- Right-hand leg of an arch that carries lamps, beacon and camera over a snow-clearing robot.
- Datum in mm: x right of the centreline, y from the robot's rear, z from the ground.
- Deck: flat at z 515; three M8 bolts at x 369, y 70, 200 and 248.
- Crossbar: a folded channel 768 long, top at z 1060, its end at x 384. At z 1060 its front and rear faces are at about y 419 and 199; both lean forward, the rear by 18°, the front by 14°. M6 screws enter each face at x 366, z 990 and 1036.
- Aerial mast: clips and a backing plate outside the leg, with M5 screws at y 262 and 296, z 992 and 1038. Its cable comes down the outside and needs tying.
- Load: half of the arch's 13 kg, with 3 g shocks: 190 N fore and aft at z 1010.
- Snow, salt, -25 °C; 20 a year.

At the deck the shock makes 190 N x 0.5 m = 95 N m. The bolts stand 178 mm apart along the robot, so they see about 0.5 kN. Stiffness matters more than strength, because the camera shakes with the leg.

The leg is a channel in 3 mm S355 steel, laser-cut, folded and powder-coated. Its web faces outward, with 38 mm flanges turned in along both edges. The flanges stiffen the web and embrace the crossbar's end, so four M6 screws join them from front and rear. A third flange at the bottom makes the foot.

The web is 273 mm wide at the deck and 226 at the top, and leans forward with the crossbar's faces. Two windows with 16 mm corners take out about 1.3 kg and leave a 38 mm band between them. The web stays whole at the top, where four seats for M5 rivet nuts hold the mast. Two 6 mm holes take the cable's ties. The upper one, at y 153 and z 870, stands about 10 mm clear of the rear flange's bend. At y 143 it would end 0.3 mm from the bend, and folding would pull it out of round.

CAD program (build123d, mm):

```python
"""Arch leg right."""

import math
from itertools import combinations
from build123d import *

SHEET = 3
PANEL = 2  # aluminium cladding
RIVET_NUTS = {4: (6, 7, 8, 4.5), 5: (7, 8, 9.5, 5.5), 6: (9, 10, 11.5, 6.5), 10: (13, 14.5, 17, 9)}
CLEAR = {3: 3.2, 4: 4.5, 5: 5.5, 6: 6.6, 8: 9, 10: 11, 12: 13.5}
DECK_Z = 513
CABLE_HOLE = 20
ARCH_X, ARCH_TOP, ARCH_FLANGE, BAR_Z = 391, 1060, 38, 965
ARCH_FOOT_Z = DECK_Z + PANEL
ARCH_REAR, ARCH_FRONT = (16, 196), (289, 422)  # y of the legs' edges, at the foot and at the top
ARCH_WINDOWS, WINDOW_MARGINS, WINDOW_R = [(560, 768), (806, 966)], (52, 46), 16
ARCH_BOLT_X, ARCH_BOLT_Y = 369, (70, 200, 248)
BAR_SCREW_X = 366
BAR_SCREW_Z = (990, 1036)
MAST_Y = 322
MAST_CLIP_Z, MAST_CLIP_REACH, MAST_PLATE_SCREW_Y = (992, 1038), 26, 262
WHIP_SCREWS = [(242, 1030), (296, 1030)]
LEG_CABLE_HOLES = [(278, 992), (62, 542)]
LEG_TIE_HOLES, LEG_TIE_D = [(153, 870), (97, 708)], 6  # clear of the rear flange's bend


def sides_of(corners):
    return list(zip(corners, corners[1:] + corners[:1]))


def plane_of(corners):
    """The plane of a flat face whose corners run anticlockwise, seen from outside."""
    points = [Vector(p) for p in corners]
    normal = sum((p.cross(q) for p, q in sides_of(points)), Vector())
    return Plane(points[0], x_dir=points[1] - points[0], z_dir=normal)


def inset(corners, amounts):
    """The face with each side moved inward by its amount."""
    points, normal = [Vector(p) for p in corners], plane_of(corners).z_dir
    ways = [(q - p).normalized() for p, q in sides_of(points)]
    return [p + (ways[k] * amounts[k - 1] - ways[k - 1] * amounts[k]) / ways[k - 1].cross(ways[k]).dot(normal) for k, p in enumerate(points)]


def fold(thickness, radius, *faces):
    """A sheet behind flat faces, bent to an inside radius wherever two of them share a side. The first runs anticlockwise from outside."""
    faces, bends = [[Vector(p) for p in face] for face in faces], []

    def shared(i, j):
        for a, (p, q) in enumerate(sides_of(faces[i])):
            for b, (u, v) in enumerate(sides_of(faces[j])):
                way = (q - p).normalized()
                if (u - p).cross(way).length + (v - p).cross(way).length < 1e-3 and 0 < ((u + v) / 2 - p).dot(way) < (q - p).length:
                    return a, b, way, (v - u).dot(way)

    setbacks = [[0] * len(face) for face in faces]
    for i, j in combinations(range(len(faces)), 2):
        if shared(i, j):
            if shared(i, j)[3] > 0:
                faces[j].reverse()
            a, b, way, _ = shared(i, j)
            first, second = plane_of(faces[i]).z_dir, plane_of(faces[j]).z_dir
            angle = math.atan2(first.cross(second).dot(way), first.dot(second))
            setbacks[i][a] = setbacks[j][b] = (radius + thickness * (angle > 0)) * math.tan(abs(angle) / 2)
            bends.append((i, j, a, b, way, first, angle))
    flats = [inset(face, back) for face, back in zip(faces, setbacks)]
    solids = [Solid.extrude(Face(Wire.make_polygon(flat)), plane_of(flat).z_dir * -thickness) for flat in flats]
    for i, j, a, b, way, normal, angle in bends:
        (p, q), (u, v) = sides_of(flats[i])[a], sides_of(flats[j])[b]
        p, q = p + way * max(0, (v - p).dot(way)), q + way * min(0, (u - q).dot(way))
        strip = Face(Wire.make_polygon([p, q, q - normal * thickness, p - normal * thickness]))
        axis = Axis(p - normal * (radius + thickness), way) if angle > 0 else Axis(p + normal * radius, -way)
        solids.append(Solid.revolve(strip, math.degrees(abs(angle)), axis))
    return solids[0].fuse(*solids[1:], tol=1e-4).clean()


def strip(line, x0, x1):
    """The faces of a sheet that runs along a line of (y, z), from x0 to x1."""
    return [[(x0, *a), (x1, *a), (x1, *b), (x0, *b)] for a, b in zip(line, line[1:])]


def holes(places, d, depth=12):
    with Locations(*places):
        Hole(d / 2, depth)


def nut_seats(places, d, sheet):
    """Holes for countersunk rivet nuts; each place lies on the sheet and faces out of it."""
    hole, sink = RIVET_NUTS[d][:2]
    with Locations(*places):
        CounterSinkHole(hole / 2, sink / 2, sheet + 1, counter_sink_angle=90)


def polar(r, angle, centre=(0, 0)):
    return (centre[0] + r * math.cos(math.radians(angle)), centre[1] + r * math.sin(math.radians(angle)))


def along_x(x, y, z, way=1, turn=90):
    """A place whose z runs across the robot and whose x points up, or at an angle above the way ahead."""
    return Location(Plane((x, y, z), x_dir=(0, *polar(1, turn)), z_dir=(way, 0, 0)))


def on_face(corners, x=None, y=None, z=None, lift=0):
    """A place on a face, from two of its coordinates."""
    plane, given = plane_of(corners), (x, y, z)
    way, start = Vector(*(v is None for v in given)), Vector(*(v or 0 for v in given))
    point = start + way * ((plane.origin - start).dot(plane.z_dir) / way.dot(plane.z_dir))
    return Location(Plane(point + plane.z_dir * lift, x_dir=plane.x_dir, z_dir=plane.z_dir))


def arch_y(edge, z, inward=0):
    """y of the legs' rear or front edge at a height, or of a face so far inside it."""
    lean = (edge[1] - edge[0]) / (ARCH_TOP - ARCH_FOOT_Z)
    return edge[0] + lean * (z - ARCH_FOOT_Z) + inward * math.hypot(1, lean) * (1 if edge == ARCH_REAR else -1)


def arch_face(edge, z0, z1, x0, x1, inward=0):
    line = [(arch_y(edge, z, inward), z) for z in (z0, z1)]
    return strip(line if edge == ARCH_REAR else line[::-1], x0, x1)[0]


BAR_SCREWS = [on_face(arch_face(edge, BAR_Z, ARCH_TOP, 0, ARCH_X), BAR_SCREW_X, None, z) for edge in (ARCH_REAR, ARCH_FRONT) for z in BAR_SCREW_Z]
MAST_SCREWS = [(y, z) for y in (MAST_PLATE_SCREW_Y, MAST_Y - MAST_CLIP_REACH) for z in MAST_CLIP_Z]
side = 1

inner = ARCH_X - ARCH_FLANGE
web = [(ARCH_X, arch_y(edge, z), z)
       for edge, z in ((ARCH_REAR, ARCH_FOOT_Z), (ARCH_FRONT, ARCH_FOOT_Z), (ARCH_FRONT, ARCH_TOP), (ARCH_REAR, ARCH_TOP))]
foot = [(x, y, ARCH_FOOT_Z) for x, y in ((inner, ARCH_REAR[0] + 34), (ARCH_X, ARCH_REAR[0] + 34), (ARCH_X, ARCH_FRONT[0] - 12),
                                         (inner, ARCH_FRONT[0] - 12))]
with BuildPart() as leg:
    add(fold(SHEET, SHEET, web, foot, *[arch_face(edge, ARCH_FOOT_Z + 1.5, ARCH_TOP - 1, inner, ARCH_X) for edge in (ARCH_REAR, ARCH_FRONT)]))
    with BuildSketch(Plane.YZ.offset(ARCH_X)) as windows:
        for low, high in ARCH_WINDOWS:
            Polygon(*[(arch_y(ARCH_REAR, z) + WINDOW_MARGINS[0], z) for z in (high, low)],
                    *[(arch_y(ARCH_FRONT, z) - WINDOW_MARGINS[1], z) for z in (low, high)], align=None)
        fillet(windows.vertices(), WINDOW_R)
    extrude(amount=-SHEET, mode=Mode.SUBTRACT)
    holes(BAR_SCREWS, CLEAR[6])
    holes([along_x(ARCH_X, *at) for at in LEG_TIE_HOLES], LEG_TIE_D)
    holes([Pos(ARCH_BOLT_X, y, ARCH_FOOT_Z) for y in ARCH_BOLT_Y], CLEAR[8])
    nut_seats([along_x(ARCH_X, *at) for at in (MAST_SCREWS if side > 0 else WHIP_SCREWS)], 5, SHEET)
    if side < 0:
        holes([along_x(ARCH_X, *at) for at in LEG_CABLE_HOLES], CABLE_HOLE)
        mirror(about=Plane.YZ, mode=Mode.REPLACE)

result = leg.part
```
